Frame and heat-side half of a pluggable optical module (mm; x from front, y from middle, z from nose's underside).
- Cage: 18.35 wide, heat face z 3.4; nose x 58.2–92; tabs catch at x 38.2, z 7.1.
- Host connector: clear above z 5.3 to x 13.3.
- Cover: seam z 8; toes x 15.7–17.2, top z 10; M1.6 screws x 85, y ±7.1.
- Board: underside z 8.65; 16.4 wide, 14 at x 34–68; 1.6 notches x 24, y ±7.5.
- Heat pads: x 20.5–51, seat z 5.95.
- Release: 0.4 strip arms, |y| to 9.08, z 4.3–9.9; web z 0.6–1 from x 82.3, its home stop; stroke 2 toward +x; pull tab z 0–2 from x 88.4; Ø1.6 springs x 73–83.2, y ±7.6.
- Port on z 8: shield seat 7.6x3.8 at x 69.5, ferrule flange 7x3 at x 72.3, receptacle flange 11.3x3 at x 75.4; room for the MPO plug's sleeve 12.8x7.8 from x 87.4.
- Seam cords: Ø0.6, x 46–67.
- Loads: heat sink 25 N, latch 45 N, insertion 90 N. 0–70 °C; 200,000 yearly.

Everything else is laid into this piece, so it has to locate, conduct heat and carry the latch. Zinc die casting gives thin walls and all the seats in one shot, with side slides for the arm pockets. The heat face is then skimmed, the screw holes are tapped through, and copper and nickel are plated on.

A solid pedestal 2.55 mm thick carries the heat pads; in front of it and behind it the floor is cored to 0.7 mm. The rim stops 0.1 mm short of the board, because the pads push the board away from it. Two 1.5 mm posts stand in the board's notches. They rise only 1 mm above the rim, so 45 N on each bends them little.

Two hooks beside the card take the cover's toes, where no screw would fit. A 1 mm backstop is left between the shield's and the ferrule's seats. The release's arms raise the cage's tabs, and a chamfer 0.3 mm deep on the shoulders at x 38.2 lifts them the rest of the way. Five grooves under the nose leave cooling fins between them.

CAD program (CadQuery, mm):

```python
"""Top shell."""

from math import radians, tan
import cadquery as cq

WIDTH, HEIGHT, LENGTH = 18.35, 8.5, 92
HALF = WIDTH / 2
NOSE_LOW = 0
HEAT = NOSE_LOW + 3.4  # the face that the cage's heat sink rides on
BACK = HEAT + HEIGHT
SEAM = 8
NOSE_X = 58.2
FIN_RAMP_X = 62
FIN_RAMP_R = 4
EDGE_R = 0.25
FRONT_X = 13.3  # where the side walls begin, behind the host's connector
LIP_X, LIP_THIN, LIP_THICK = 5.5, 1.2, 1.9
HOOK_X = 15.6
HOOK_END = 17.2
HOOK_LOW = 10
HOOK_HIGH = 11.5
GROOVE_N, GROOVE_PITCH, GROOVE_W = 5, 2.45, 1.7  # cooling fins under the nose
DRAFT, END_DRAFT, POCKET_R, FLOOR_R, PLAY = 3, 1, 0.6, 0.3, 0.1
FLOOR = HEAT + 0.7
LEDGE, RIM, BULKHEAD, TRACK_GAP = 0.45, 0.7, 1.2, 0.3
POST_X = 24
POST_Y = 7.5
POST_D = 1.5
GASKET_X = 46
GASKET_L = 21
GASKET_GROOVE = (0.8, 0.45)
CARD_W = 16.4
CARD_T = 1
CARD_HIGH = BACK - 2.25
CARD_LOW = CARD_HIGH - CARD_T
RIM_Z = CARD_LOW - PLAY  # the thermal pads press the board on the bottom shell's ledges
WAIST_X, WAIST_W, BOARD_END, BOARD_R = 34, 14, 68, 0.5
BAY_X = 41
STRIP = 0.4
STROKE = 2
SLIDE_PLAY = 0.2
LEG_R = 1.2
ARM_Y, ARM_Z, ARM_H, TIP_H = HALF - PLAY, 7.1, 5.6, 2.6  # ARM_Y: the outer face, sunk by its side play
ARM_LOW, ARM_HIGH = ARM_Z - ARM_H / 2, ARM_Z + ARM_H / 2
POCKET_Y = ARM_Y - STRIP - PLAY
SHOULDER_X, TIP_X, TIP_GAP = 38.2, 36.3, 0.3  # the QSFP-DD cage's tab catches behind the shoulder
LEAD_OUT = 0.3  # on the shoulder's edge: it lifts the cage's tab the rest of the way
DIP = 0.8
DIP_X = 42
LUG_X = 73
EAR_X = 72.3
RELIEF_X, RELIEF_L, RELIEF_H = 72, 5, 0.6
BRIDGE_X, BRIDGE_Z, HEEL_X, HEEL_Z = 82.3, NOSE_LOW + 0.6, 88.4, 6.2  # sunk, so that the pull tab stays within the QSFP-DD nose
SPRING_D = 1.6
SPRING_L = 10.2
SPRING_Y = 7.6
TAB_ROOT_T = 2
SCREW_X = 85
SCREW_Y = 7.1
SCREW_D = 1.6
SCREW_HOLE = 1.7
OPTICAL_X = 81.3
PLUG_W = 9.7
PLUG_H = 5.05
SLEEVE_W = 12.8
SLEEVE_H = 7.8
FERRULE = (8, 6.4, 2.5)
FERRULE_FLANGE = (2, 7, 3)
KEEPER_L = 1
SHIELD_SEAT = (1.8, 7.6, 3.8)
PORT_WALL, BACKSTOP, RIBBON_SLOT = 0.8, 1, (4.4, 1.6)
FERRULE_X = OPTICAL_X - FERRULE[0]
KEEPER_X = FERRULE_X - KEEPER_L
SHIELD_X = KEEPER_X - BACKSTOP - SHIELD_SEAT[0]
ROOM_END = SHIELD_X - PORT_WALL
FLANGE_X, FLANGE, NECK = FERRULE_X + FERRULE_FLANGE[0] + PLAY, (1.5, 11.3, 3), (8.6, 4.6)
ROOT = -1.4
ROOT_T = 1
LATCH_H = 2.4
FLEX_X = 86
MOUTH_X = 87.4
CHANNEL_H = LATCH_H + 4 * PLAY  # the latches' room in the shells
SOCKET_H = PLUG_H / 2 + PORT_WALL + 2 * PLAY  # the receptacle's room in each shell
DSP_X = 26
DSP_H = 1.5
BASE_X = BAY_X - 1
BASE = (11, 10.4, DSP_H)
PAD = (11, 10, 1.5)
PAD_SQUEEZE = 0.3
PAD_XS = (DSP_X, BASE_X + BASE[0] / 2)
PEDESTAL = CARD_LOW - DSP_H - PAD[2] + PAD_SQUEEZE


def block(x0, x1, y0, y1, z0, z1):
    return cq.Workplane(origin=(x0, y0, z0)).box(x1 - x0, y1 - y0, z1 - z0, centered=False)


def both_sides(*shapes):
    return [*shapes, *(s.mirror("XZ") for s in shapes)]


def drafted(x0, x1, w, z0, z1, y=0):
    """A cored pocket with round corners that narrows from z0 to its floor at z1."""
    outline = cq.Sketch().rect(x1 - x0, w).vertices().fillet(POCKET_R)
    pocket = cq.Workplane(origin=((x0 + x1) / 2, y, z0)).placeSketch(outline).extrude(z1 - z0, taper=DRAFT)
    return pocket.faces(">Z" if z1 > z0 else "<Z").edges().fillet(FLOOR_R)


def board_plan(x0, x1, more, z0, z1, cored=False):
    """The board's stepped outline, wider by `more` a side, from z0 to z1."""
    wide, narrow, step = CARD_W / 2 + more, WAIST_W / 2 + more, WAIST_X + more
    side = [(x0, -wide), (step, -wide), (step, -narrow), (x1, -narrow)]
    outline = [*side, *[(x, -y) for x, y in side[::-1]], side[0]]
    plan = cq.Sketch().polygon(outline).vertices(None if cored else "not <X").fillet(BOARD_R)
    prism = cq.Workplane(origin=(0, 0, z0)).placeSketch(plan).extrude(z1 - z0, taper=DRAFT if cored else 0)
    if cored:
        prism = prism.faces(">Z" if z1 > z0 else "<Z").edges().fillet(FLOOR_R)
    return prism


def track_room(x):
    """Keeps a bulkhead off the tracks that pass it."""
    y = CARD_W / 2 - LEDGE
    return block(x - 1, x + BULKHEAD + 1, -y, y, CARD_LOW - TRACK_GAP, CARD_HIGH + TRACK_GAP)


def latch_pockets():
    """Where the slider's arms dip in, so that the cage's tabs can drop behind the shoulders."""
    y, low, high = POCKET_Y - DIP, ARM_LOW - SLIDE_PLAY, ARM_HIGH + SLIDE_PLAY
    tip = TIP_H / 2 + SLIDE_PLAY + PLAY
    lead_out = (
        cq.Workplane(origin=(0, 0, low))
        .polyline([(SHOULDER_X - 2 * LEAD_OUT, HALF), (SHOULDER_X, HALF - LEAD_OUT), (SHOULDER_X, HALF)])
        .close()
        .extrude(high - low)
    )
    return both_sides(block(SHOULDER_X, DIP_X + STROKE + 0.3, y, HALF, low, high),
                      block(TIP_X - TIP_GAP, SHOULDER_X, y, HALF, ARM_Z - tip, ARM_Z + tip), lead_out)


def arm_pockets(end):
    return both_sides(block(DIP_X, end, POCKET_Y, HALF, ARM_LOW - SLIDE_PLAY, ARM_HIGH + SLIDE_PLAY))


def port_pockets(way):
    """One shell's half of the seats for shield, ferrule and receptacle, with the backstop left between them."""
    def seat(x0, x1, w, h):
        return block(x0, x1, -w / 2, w / 2, SEAM - h / 2, SEAM + h / 2)
    socket_x, latch_w = OPTICAL_X + ROOT - ROOT_T - POCKET_R, PLUG_W + 2 * PORT_WALL
    socket_z = SEAM + way * SOCKET_H
    # the screws pass the latches' room in the open, so that no foil of zinc stands between them
    notch = (
        cq.Workplane(origin=(SCREW_X, 0, SEAM - CHANNEL_H / 2))
        .slot2D(2 * SCREW_Y + SCREW_HOLE, SCREW_HOLE, 90)
        .extrude(CHANNEL_H)
    )
    return [seat(ROOM_END - 1, KEEPER_X, *RIBBON_SLOT), seat(SHIELD_X, SHIELD_X + SHIELD_SEAT[0], *SHIELD_SEAT[1:]),
            seat(KEEPER_X, FLANGE_X, *(size + 2 * PLAY for size in FERRULE_FLANGE[1:])),
            seat(FLANGE_X - PLAY, FLANGE_X + FLANGE[0] + PLAY, *(size + 2 * PLAY for size in FLANGE[1:])),
            seat(FLANGE_X - PLAY, socket_x + 1, *(size + 2 * PLAY for size in NECK)),
            drafted(socket_x, OPTICAL_X, latch_w + 0.6, SEAM, socket_z), drafted(socket_x + 1, MOUTH_X + 1, PLUG_W + 0.6, SEAM, socket_z),
            seat(socket_x + 1, MOUTH_X + 1, latch_w + 0.6, CHANNEL_H), notch,
            drafted(FLEX_X, MOUTH_X + 1, SLEEVE_W - 0.4, SEAM, SEAM + way * (CHANNEL_H / 2 + FLOOR_R)),  # room for the latches to spread
            drafted(MOUTH_X, LENGTH + 2, SLEEVE_W + 0.4, SEAM, SEAM + way * SLEEVE_H / 2)]  # room for the MPO plug's sleeve


def port_end(low, parting, high):
    """A shell's end from the side, drafted both ways from the die's parting."""
    return [(LENGTH - abs(z - parting) * tan(radians(END_DRAFT)), z) for z in (low, parting, high)]


def top_casting():
    bridge_z, tab_z = BRIDGE_Z + STRIP + SLIDE_PLAY, TAB_ROOT_T + 2 * SLIDE_PLAY
    lip_y = CARD_W / 2 + PLAY
    side = [(0, HEAT + 0.3), (0.3, HEAT), (NOSE_X, HEAT), (FIN_RAMP_X, NOSE_LOW), (BRIDGE_X - 1.3, NOSE_LOW),
            (BRIDGE_X - 0.8, bridge_z), (HEEL_X - 0.2, bridge_z), (HEEL_X - 0.2, tab_z),
            *port_end(tab_z, FLOOR, SEAM), (HOOK_X, SEAM),
            (HOOK_X, HOOK_LOW), (HOOK_END, HOOK_LOW), (HOOK_END, HOOK_HIGH), (FRONT_X, HOOK_HIGH),
            (FRONT_X - 0.2, HEAT + LIP_THICK), (LIP_X + LIP_THICK - LIP_THIN, HEAT + LIP_THICK),
            (LIP_X, HEAT + LIP_THIN), (0, HEAT + LIP_THIN)]
    shell = (
        cq.Workplane("XZ", origin=(0, HALF, 0)).polyline(side).close().extrude(WIDTH)
        .edges(cq.selectors.NearestToPointSelector((FIN_RAMP_X, 0, NOSE_LOW))).fillet(FIN_RAMP_R)
        .edges(cq.selectors.NearestToPointSelector((FRONT_X - 0.2, 0, HEAT + LIP_THICK))).fillet(FLOOR_R)
        .edges("|X").filter(lambda e: abs(e.Center().z - HEAT) < 0.01).fillet(EDGE_R)
    )
    # two hooks stay beside the card; the rim under the board locates the bottom shell
    shell = (
        shell.cut(block(0, HOOK_END, -lip_y, lip_y, RIM_Z, BACK))
        .union(board_plan(HOOK_X, BOARD_END, 0, SEAM, RIM_Z))
        .cut(board_plan(FRONT_X + BULKHEAD, ROOM_END, -RIM, RIM_Z, PEDESTAL, cored=True))
        .cut(track_room(FRONT_X))
    )
    # the floor is cored out, but for the pedestal under the thermal pads
    for x0, x1 in ((FRONT_X + BULKHEAD + 0.5, PAD_XS[0] - PAD[0] / 2 - 0.5), (PAD_XS[1] + PAD[0] / 2 + 0.5, ROOM_END - 0.5)):
        shell = shell.cut(drafted(x0, x1, WAIST_W - 2 * RIM - 1, PEDESTAL, FLOOR))
    for y in (POST_Y, -POST_Y):
        post = cq.Solid.makeCone(POST_D / 2 + 0.06, POST_D / 2 - 0.02, CARD_HIGH - 0.1 - PEDESTAL, cq.Vector(POST_X, y, PEDESTAL))
        shell = shell.union(cq.Workplane(obj=post))
    for k in range(GROOVE_N):
        shell = shell.cut(drafted(NOSE_X - 2, LENGTH + 2, GROOVE_W, NOSE_LOW, HEAT, y=(k - GROOVE_N // 2) * GROOVE_PITCH))
    for pocket in port_pockets(-1) + latch_pockets() + arm_pockets(LENGTH):
        shell = shell.cut(pocket)
    spring, gasket_y = SPRING_D / 2 + PLAY, WAIST_W / 2
    leg_z = ARM_LOW - SLIDE_PLAY
    # room for the slider's legs, and their stop at rest
    leg = (
        cq.Workplane("XZ", origin=(0, HALF, 0))
        .polyline([(BRIDGE_X, 0), (LENGTH, 0), (LENGTH, ARM_Z), (BRIDGE_X - 2 * LEG_R, ARM_Z),
                   (BRIDGE_X - 2 * LEG_R, leg_z), (BRIDGE_X, leg_z)])
        .close()
        .extrude(HALF - POCKET_Y)
        .edges("|Y")
        .edges(cq.selectors.NearestToPointSelector((BRIDGE_X, (HALF + POCKET_Y) / 2, leg_z)))
        .fillet(LEG_R)
    )
    for room in both_sides(
            leg,
            block(RELIEF_X, RELIEF_X + RELIEF_L, POCKET_Y, HALF, ARM_LOW - SLIDE_PLAY - RELIEF_H, ARM_Z),
            block(EAR_X - PLAY, LUG_X + SPRING_L, SPRING_Y - spring, HALF, ARM_Z - spring, SEAM),
            block(HEEL_X + STROKE - PLAY, LENGTH, lip_y, HALF, HEEL_Z + PLAY, SEAM),  # the bottom shell's stops
            block(GASKET_X - 0.2, GASKET_X + GASKET_L + 0.2, gasket_y, gasket_y + GASKET_GROOVE[0], SEAM - GASKET_GROOVE[1], SEAM)):
        shell = shell.cut(room)
    return shell


screw_holes = (
    cq.Workplane(origin=(SCREW_X, 0, NOSE_LOW))
    .pushPoints([(0, SCREW_Y), (0, -SCREW_Y)])
    .circle(SCREW_D / 2)
    .extrude(SEAM - NOSE_LOW)
)

result = top_casting().cut(screw_holes)
```
